Job: carry and turn the fork of a mower's tail roller, and let it drop 5 mm when the mower is lifted.

Heights from the fork's top face:
- Fork: 14 mm pilot bore, 5 mm deep; four M3 screws from below at radius 13.2 mm, at 45 degrees to the axes.
- Shaft seal for 22 mm: 13.5 to 20.5.
- Lower bearing's inner ring, 20 mm bore: underside at 26. It takes the weight.
- Nylon gear hub: 26.5 to 68.5, bore 15.16 mm at a neck from 45.5 to 51.5 and widening to 15.56 mm toward both ends, with a driving flat above 48.5, 6.38 mm from the axis at the neck and 6.58 mm at the top.
- Sensor washer, 15 mm bore, 2.5 mm thick: underside at 74.5, held both ways. The drop ends on the hub's top.

An 8.4 mm cable plug passes down the middle. The whole part passes a 34.8 mm hole. Loads: 97 N sideways, 65 mm below the face, and 3 N m of steering. Wet grass below the seal. 60,000 a year.

Nearly everything here is round on one axis, so it is turned from bar. Stainless 303 cuts freely and resists wet grass under the seal.

A 9 mm bore passes the plug. The stem is 14.96 mm across and slides in the hub with 0.1 mm a side at the neck and 0.3 mm at the ends. At the lower bearing, bending is 97 N × 91 mm = 8.8 N m over 286 mm³, or 31 MPa, far below yield. Below it the pin widens to 22 mm: this is the seal's track, long enough for the 5 mm drop, and its shoulder bears on the inner ring.

The flat, 6.3 mm from the axis, starts 1 mm below the hub's and runs to the top, so it drives at every height. Two grooves for 15 mm circlips hold the washer between them, and the lower clip ends the drop on the hub. The flange is 34 mm across and 6 mm thick, with four M3 threads, and a 13.94 mm spigot centres it in the fork.

The model, in FreeCAD:

```python
"""Kingpin, upright on the z axis. The fork's top face lies at z = 109."""

import math
import FreeCAD as App
import Part
from FreeCAD import Vector

CROWN_Z = 104
CROWN_T = 5
KINGPIN_FLANGE_R, KINGPIN_SCREW_R, KINGPIN_BORE, KINGPIN_TOP = 17, 13.2, 9, 189
LOWER_BEARING_Z = 135
KINGPIN_D = 15
KINGPIN_SEAL = (22, 34.3, 7)
STEER_FLAT = 6.3
GEAR_HUB_TOP = 177.5
GEAR_FLAT_Z = 157.5
TAIL_DROP, FLAG = 5, (15, 28, 2.5)  # lifted, the roller drops, and takes the flag away from two light sensors
FLAG_Z = GEAR_HUB_TOP + TAIL_DROP + 1
SPIGOT_D = 14


def polar(r, degrees):
    return (r * math.cos(math.radians(degrees)), r * math.sin(math.radians(degrees)))


def circle_of(r, count, start=0):
    return [polar(r, start + 360 * k / count) for k in range(count)]


def revolved(corners):
    """A solid from corners (radius, z), revolved about the z axis."""
    points = [Vector(r, 0, z) for r, z in corners]
    face = Part.Face(Part.makePolygon(points + points[:1]))
    return Part.makeSolid(face.revolve(Vector(0, 0, 0), Vector(0, 0, 1), 360))


KINGPIN_FOOT, KINGPIN_FLANGE, TRACK_R = CROWN_Z + CROWN_T, 6, KINGPIN_SEAL[0] / 2
KINGPIN_STEM = [(KINGPIN_D / 2 - 0.5, KINGPIN_TOP), (KINGPIN_D / 2 - 0.02, KINGPIN_TOP - 0.5), (KINGPIN_D / 2 - 0.02, LOWER_BEARING_Z), (TRACK_R - 0.3, LOWER_BEARING_Z), (TRACK_R, LOWER_BEARING_Z - 0.8), (TRACK_R, KINGPIN_FOOT + KINGPIN_FLANGE),
                (KINGPIN_FLANGE_R, KINGPIN_FOOT + KINGPIN_FLANGE), (KINGPIN_FLANGE_R, KINGPIN_FOOT)]
KINGPIN_SPIGOT = [(SPIGOT_D / 2 - 0.5, KINGPIN_FOOT - 4), (SPIGOT_D / 2 - 0.03, KINGPIN_FOOT - 3.5), (SPIGOT_D / 2 - 0.03, KINGPIN_FOOT)]
KINGPIN_GROOVE, KINGPIN_GROOVES, KINGPIN_FLAT_Z, KINGPIN_MOUTH = (7.15, 1.1), (FLAG_Z - 1, FLAG_Z + FLAG[2]), GEAR_FLAT_Z - 1, 0.8

bore, c, low, (floor, w) = KINGPIN_BORE / 2, KINGPIN_MOUTH, KINGPIN_SPIGOT[0][1], KINGPIN_GROOVE
pin = revolved([*KINGPIN_SPIGOT, *KINGPIN_STEM[::-1], (bore + c, KINGPIN_TOP), (bore, KINGPIN_TOP - c), (bore, low + c), (bore + c, low)])
for z in KINGPIN_GROOVES:
    ring = Part.makeCylinder(9, w, Vector(0, 0, z)).cut(Part.makeCylinder(floor, w, Vector(0, 0, z)))
    pin = pin.cut(ring)
pin = pin.cut(Part.makeBox(16, 4, KINGPIN_TOP - KINGPIN_FLAT_Z, Vector(-8, STEER_FLAT, KINGPIN_FLAT_Z)))
for x, y in circle_of(KINGPIN_SCREW_R, 4, 45):
    pin = pin.cut(Part.makeCylinder(3 / 2, KINGPIN_FLANGE, Vector(x, y, KINGPIN_FOOT)))

result = pin.removeSplitter()
Part.show(result)
```
